Job: the outer skin of a gripping balloon on a robot that crawls through the intestine. With the balloon empty, the skin must slip along the wet lining. With it full, the skin must bite.

Neighbours, with x from one end of the anchor:

- hard round lands of 12.4 mm diameter at x 0–2 and x 16.5–19.5 mm; either may be the leading one, and the other is chamfered by 0.3 mm toward the balloon
- between them the balloon, 12.4 mm when empty, which pushes outward at up to 40 kPa and should be let out to about 16 mm

There is 20.5 mm of length before the next piece, and 15 mm of diameter at rest.

The skin opens and closes about 200 times in a trip and must lie down again each time. The gut drags on it from the front as the robot advances. It must not shed pieces. We build 60 robots a year with two anchors each: 120 skins.

A skin that is smooth when closed and rough when open can be had from slit film. The balloon stretches it round the girth, so the V cuts point that way and their tips lift as the lattice opens.

I use polyester 0.025 mm thick. The cuts leave ligaments 0.6 mm wide. If a scale swings by 50°, the strain is 0.025 x 0.87 / (2 x 0.6) = 1.8%, which the film should spring back from; test rings must show it.

Ten diamonds go round and three along, which gives fifty scales. Each is set out by 9°, so its tip stands 0.2 mm proud and starts to lift the right way.

Plain bands of 2.2 mm end the 20 mm length. The lattice shortens as it opens, so only the leading band is to be fixed; the other slides up by 3 to 4 mm, with 0.2 mm of play. When fully open it is off the shorter land, and almost or wholly off the longer one, so it needs the land's chamfer to get back on.

The film is laser-cut flat and rolled warm. The seam follows a row of cuts and laps on four tongues behind whole film, so no ligament is cut or doubled. Hot-melt tape, 3 mm wide and coated on both faces, joins each tongue to the film over it; the model leaves 0.025 mm for it. A turn of thin tape round each plain band closes it to a hoop.

The model, in CadQuery:

```python
"""Kirigami sleeve. The seam follows the last row's cuts and is lapped behind the middles of the first row's diamonds, so that every ligament is whole and single.
Only the band that leads is glued: the gut's drag then shuts the lattice. As the lattice opens it shortens, and the trailing band slides up by 3 to 4."""

import math
import cadquery as cq

SLEEVE_D, SLEEVE_LENGTH = 12.7, 20
FILM = 0.025  # so thin that a ligament bends through the scales' rise at 1.8 % strain and springs back
SCALES_ROUND, SCALES_ALONG, SCALE_WIDTH = 10, 3, 5.2
BAND = (SLEEVE_LENGTH - SCALES_ALONG * SCALE_WIDTH) / 2
CUT_SHARE, SLIT = 0.77, 0.15  # the cut's share of a diamond's side; it leaves a ligament of 0.6
SCALE_SET = 9  # degrees by which a tip is set out at its root; it stands 0.2 proud
LAP_LENGTH, LAP_WIDTH, SEAM_TAPE = 1.2, 3, 0.025  # of each of the seam's four tongues
FILM_R = (SLEEVE_D - FILM) / 2
CURL_R = FILM_R - (FILM + SEAM_TAPE) / 2  # the second half turn is tighter, and brings the film's end in under its start
ROWS = 2 * SCALES_ROUND
ROW_PITCH = math.pi * (FILM_R + CURL_R) / ROWS  # half a diamond
SCALE_LENGTH = CUT_SHARE * ROW_PITCH


def polar(r, angle):
    return r * math.cos(math.radians(angle)), r * math.sin(math.radians(angle))


def tips():
    """Each cut's tip as (x, row). Rows count from the seam; a tip on a band has only one leg and raises no scale."""
    return [(BAND + k * SCALE_WIDTH / 2, row) for row in range(ROWS) for k in range(2 * SCALES_ALONG + 1) if (k + row) % 2 == 0]


def leg_sides(x):
    return [side for side in (-1, 1) if abs(x + side * SCALE_WIDTH / 2 - SLEEVE_LENGTH / 2) < SLEEVE_LENGTH / 2 - BAND / 2]


def scales():
    return [(x, row) for x, row in tips() if len(leg_sides(x)) == 2]


def root(x, row):
    """The middle of a scale's root on the film's inner face, with z outward and the tip toward -y. Row 0 lies at -z."""
    past_half = row * ROW_PITCH - math.pi * FILM_R
    r = CURL_R if past_half > 0 else FILM_R
    return cq.Location((x, 0, FILM_R - r), (1, 0, 0), math.degrees(past_half / r)) * cq.Location((0, 0, r - FILM / 2))


def laps():
    """Where the seam's tongues lie along the sleeve: one under each diamond of row 0, and one under each band and its half diamond."""
    return [x for x, row in tips() if row == 0]


def tongues():
    spans = [(x - LAP_WIDTH / 2, x + LAP_WIDTH / 2) for x in laps()]
    return [(0, spans[0][1]), *spans[1:-1], (spans[-1][0], SLEEVE_LENGTH)]


def arc_band(inner, outer):
    """A closed section between two arcs, each given by three points."""
    return (
        cq.Workplane("YZ")
        .moveTo(*inner[0])
        .threePointArc(inner[1], inner[2])
        .lineTo(*outer[2])
        .threePointArc(outer[1], outer[0])
        .close()
    )


def film_arc(r, start, end, thickness=FILM):
    """A stretch of the film's section, between two angles from underneath. Each half turn touches the other at the top."""
    faces = []
    for side in (-1, 1):
        points = [polar(r + side * thickness / 2, angle - 90) for angle in (start, (start + end) / 2, end)]
        faces.append([(y, z + FILM_R - r) for y, z in points])
    return arc_band(*faces)


def legs(sides, length):
    cut = cq.Workplane()
    for side in sides:
        end = side * CUT_SHARE * SCALE_WIDTH / 2
        leg = (
            cq.Workplane()
            .center(end / 2, -length / 2)
            .slot2D(math.hypot(end, length) + SLIT, SLIT, math.degrees(math.atan2(length, end)))
            .extrude(0.5, both=True)
        )
        cut = cut.union(leg)
    return cut


def triangle(length):
    return (
        cq.Workplane()
        .polyline([(-CUT_SHARE * SCALE_WIDTH / 2, 0), (0, -length), (CUT_SHARE * SCALE_WIDTH / 2, 0)])
        .close()
        .extrude(0.5, both=True)
    )


def scale_tip(chord):
    """A tip has the sleeve's curve, and is set out about its root."""
    r = SLEEVE_D / 2 - FILM
    centre_y, centre_z = polar(r, 270 - SCALE_SET)
    points = [polar(r, 90 - SCALE_SET + turn) for turn in (0, 180 / ROWS, 360 / ROWS)]
    inner = [(centre_y + y, centre_z + z) for y, z in points]
    outer = [(y, z + FILM) for y, z in inner]
    outline = triangle(chord).cut(legs((-1, 1), chord))
    return arc_band(inner, outer).extrude(SCALE_WIDTH / 2, both=True).intersect(outline)


chord = FILM_R * math.sin(SCALE_LENGTH / FILM_R)
tongue_root = 360 - math.degrees((ROW_PITCH - SCALE_LENGTH / 4) / CURL_R)

sleeve = film_arc(FILM_R, -math.degrees(LAP_LENGTH / FILM_R), 180).extrude(SLEEVE_LENGTH)
sleeve = sleeve.union(film_arc(CURL_R, 180, tongue_root).extrude(SLEEVE_LENGTH))
for start, end in tongues():
    sleeve = sleeve.union(film_arc(CURL_R, tongue_root, 360).extrude(end - start).translate((start, 0, 0)))

for sides in ([-1], [1], [-1, 1]):
    cutter = legs(sides, chord)
    if len(sides) == 2:
        cutter = cutter.union(triangle(chord))
    cuts = [cutter.val().moved(root(x, row)) for x, row in tips() if leg_sides(x) == sides]
    sleeve = sleeve.cut(cq.Compound.makeCompound(cuts))

tip = scale_tip(chord).val()
sleeve = sleeve.union(cq.Compound.makeCompound([tip.moved(root(x, row)) for x, row in scales()]))

result = sleeve
```
